A hub is wanted that grips a servo motor's plain shaft and turns a gearbox's sun. Stations run from the motor's face.

- Motor shaft: 19 mm, ending between 35 and 40.
- Clamp collar: bore 22 mm, 12 wide, centred at 21.7; it squeezes the hub onto the shaft. A 2 mm pin through it at 19.2 must keep it in place when slack.
- Ball bearing: bore 30 mm, from 32 to 41. It alone carries the hub and locates it both ways.
- Seal: lip for a 22 mm track, between 43 and 48, fitted from the front.
- A plate with a 24 mm bore turns around the hub from 49 to 56.
- Sun: its root is 18 teeth of module 0.8, topped at 15.02 mm and 14 long; its shoulder rests at 55.

Torque is 18 N m, and 45 in an emergency stop, at 3,500 rpm. No grease may reach the motor. 2,000 a year.

The rear end has to be springy and the front end a hard seal track, so the hub is 42CrMo4, turned, with only the track hardened.

The bore is 19.03 mm and ends at 41, 1 mm beyond the longest shaft. Around it the sleeve is 21.97 mm across, a wall of 1.5 mm. A cut through both sides, 14 mm long, runs past the sleeve's root, so the two halves close on the shaft. A 2.5 mm hole takes the collar's pin.

A 34 mm flange and a circlip groove hold the bearing on its 30.01 mm journal. The nose is 22 mm, 1 mm clear of the plate, and tapers at 20° to 19.5 mm so that the seal's lip slides on.

The sun's socket is broached from end to end, since it is narrower than the motor bore. Retaining compound in it keeps the grease from the motor.

The part in CadQuery (millimetres):

```python
"""Input hub, built about its own z axis: z = 0 is its rear end, 15 mm from the motor's face, and +z points to the sun.

Names that end in _X are stations from the motor's face.
"""

import math
import cadquery as cq

LEAD = 0.3  # lead-in of small seats and holes
SLIP = 0.03  # taken off a sleeve that slides into its bore
SEAT_FIT = 0.01  # the interference of the bearing's inner ring on its journal
MODULE, PRESSURE_ANGLE = 0.8, 20
SUN_TEETH = 18
SUN_THINNING = 0.022
DEDENDUM = 1.25 * MODULE
INPUT_BEARING = (30, 47, 9, 14, 4.8, 0.3)  # 6906-2RS C3: the sun overhangs it, and settles between the planets
HUB_CLIP = (1.5, 28.6, 3.5, 5, 2, 4.2)  # DIN 471, 30
GROOVE_PLAY = 0.1  # a groove is so much wider than its ring
CLAMP_X = 21.7
INPUT_BEARING_X = 32
HUB_X = 15
MOTOR_BORE_D, MOTOR_BORE_X = 19 + SLIP, 41  # 19 F7, for the shaft of a 750 W servo motor
CLAMP_W = 12
CLAMP_BORE = 22
CLAMP_RELIEF_L = 5
COLLAR_PIN_Z, COLLAR_PIN_HOLE = -CLAMP_RELIEF_L / 2, 2.5  # the pin keeps the slack collar on the sleeve, slit over slit
SLIT_W = 1.5
SLIT_L = 14
HUB_FLANGE_D, HUB_FLANGE_T = 34, 1.5
NOSE_D, NOSE_END_D, NOSE_ANGLE = 22, 19.5, 20  # the input seal's track and its lead-in, ISO 6194
SPLINE_D, SPLINE_BORE, SPLINE_L, SPLINE_MOUTH = 15, 12.7, 14, 1.3  # the sun's own teeth, topped: their ground tips centre it
SPLINE_PLAY = 0.03  # between the flanks; retaining compound fills it, and seals the roots
HUB_JOURNAL_D, HUB_SLEEVE_D = INPUT_BEARING[0] + SEAT_FIT, CLAMP_BORE - SLIP
HUB_SLEEVE_L = CLAMP_X + CLAMP_W / 2 - HUB_X
HUB_PIN_Z = CLAMP_X + COLLAR_PIN_Z - HUB_X
HUB_GROOVE_Z = INPUT_BEARING_X - HUB_CLIP[0] - GROOVE_PLAY - HUB_X
HUB_FLANGE_Z = INPUT_BEARING_X + INPUT_BEARING[2] - HUB_X
HUB_BORE_L = MOTOR_BORE_X - HUB_X
HUB_L = HUB_BORE_L + SPLINE_L
NOSE_LEAD = (NOSE_D - NOSE_END_D) / 2 / math.tan(math.radians(NOSE_ANGLE))


def polar(r, angle):
    return r * math.cos(math.radians(angle)), r * math.sin(math.radians(angle))


def half_tooth(teeth, r, thinning):
    """Half the angle that an involute tooth takes at the radius r."""
    alpha = math.radians(PRESSURE_ANGLE)
    at_r = math.acos(min(MODULE * teeth / 2 * math.cos(alpha) / r, 1))
    return math.degrees((math.pi / 2 - thinning / MODULE) / teeth + math.tan(alpha) - alpha - math.tan(at_r) + at_r)


def gear_outline(teeth, inner, flank_from, flank_to, outer, thinning):
    """Involute teeth, one of them on +x. The flanks run between two radii; arcs close them at the inner and the outer radius."""
    radii = [flank_from + (flank_to - flank_from) * (k / 4) ** 1.5 for k in range(5)]
    flank = [(r, half_tooth(teeth, r, thinning)) for r in radii]
    step = 360 / teeth
    outline = cq.Workplane("XY").moveTo(*polar(flank_from, -flank[0][1]))
    for middle in (k * step for k in range(teeth)):
        rising = [polar(r, middle - half) for r, half in flank]
        falling = [polar(r, middle + half) for r, half in reversed(flank)]
        outline = (
            outline.spline(rising[1:], includeCurrent=True)
            .threePointArc(polar(outer, middle), falling[0])
            .spline(falling[1:], includeCurrent=True)
            .threePointArc(polar(inner, middle + step / 2), polar(flank_from, middle + step - flank[0][1]))
        )
    return outline.close()


def spline_outline():
    """The opening in the hub that takes the sun's topped teeth."""
    base_r = MODULE * SUN_TEETH / 2 * math.cos(math.radians(PRESSURE_ANGLE))
    return gear_outline(SUN_TEETH, MODULE * SUN_TEETH / 2 - DEDENDUM, base_r, SPLINE_D / 2, SPLINE_D / 2, SUN_THINNING - SPLINE_PLAY)


flange_end = HUB_FLANGE_Z + HUB_FLANGE_T
groove_end = HUB_GROOVE_Z + HUB_CLIP[0] + GROOVE_PLAY
profile = [
    # sleeve
    (MOTOR_BORE_D / 2 + LEAD, 0),
    (HUB_SLEEVE_D / 2 - LEAD, 0),
    (HUB_SLEEVE_D / 2, LEAD),
    (HUB_SLEEVE_D / 2, HUB_SLEEVE_L),
    # journal and clip groove
    (HUB_JOURNAL_D / 2 - LEAD, HUB_SLEEVE_L),
    (HUB_JOURNAL_D / 2, HUB_SLEEVE_L + LEAD),
    (HUB_JOURNAL_D / 2, HUB_GROOVE_Z),
    (HUB_CLIP[1] / 2, HUB_GROOVE_Z),
    (HUB_CLIP[1] / 2, groove_end),
    (HUB_JOURNAL_D / 2, groove_end),
    (HUB_JOURNAL_D / 2, HUB_FLANGE_Z),
    # flange
    (HUB_FLANGE_D / 2, HUB_FLANGE_Z),
    (HUB_FLANGE_D / 2, flange_end - LEAD),
    (HUB_FLANGE_D / 2 - LEAD, flange_end),
    # nose
    (NOSE_D / 2, flange_end),
    (NOSE_D / 2, HUB_L - NOSE_LEAD),
    (NOSE_END_D / 2, HUB_L),
    # spline bore and motor bore
    (SPLINE_BORE / 2 + SPLINE_MOUTH, HUB_L),
    (SPLINE_BORE / 2, HUB_L - SPLINE_MOUTH),
    (SPLINE_BORE / 2, HUB_BORE_L),
    (MOTOR_BORE_D / 2, HUB_BORE_L),
    (MOTOR_BORE_D / 2, LEAD),
]

slit = cq.Workplane("XY").box(SLIT_W, HUB_FLANGE_D, SLIT_L, centered=(True, True, False))
pin_hole = cq.Workplane("YZ", origin=(0, 0, HUB_PIN_Z)).circle(COLLAR_PIN_HOLE / 2).extrude(HUB_SLEEVE_D)

hub = (
    cq.Workplane("XZ")
    .polyline(profile)
    .close()
    .revolve(360, (0, 0), (0, 1))
    .cut(spline_outline().extrude(HUB_L))
    .cut(slit)
    .cut(pin_hole)
)

result = hub
```
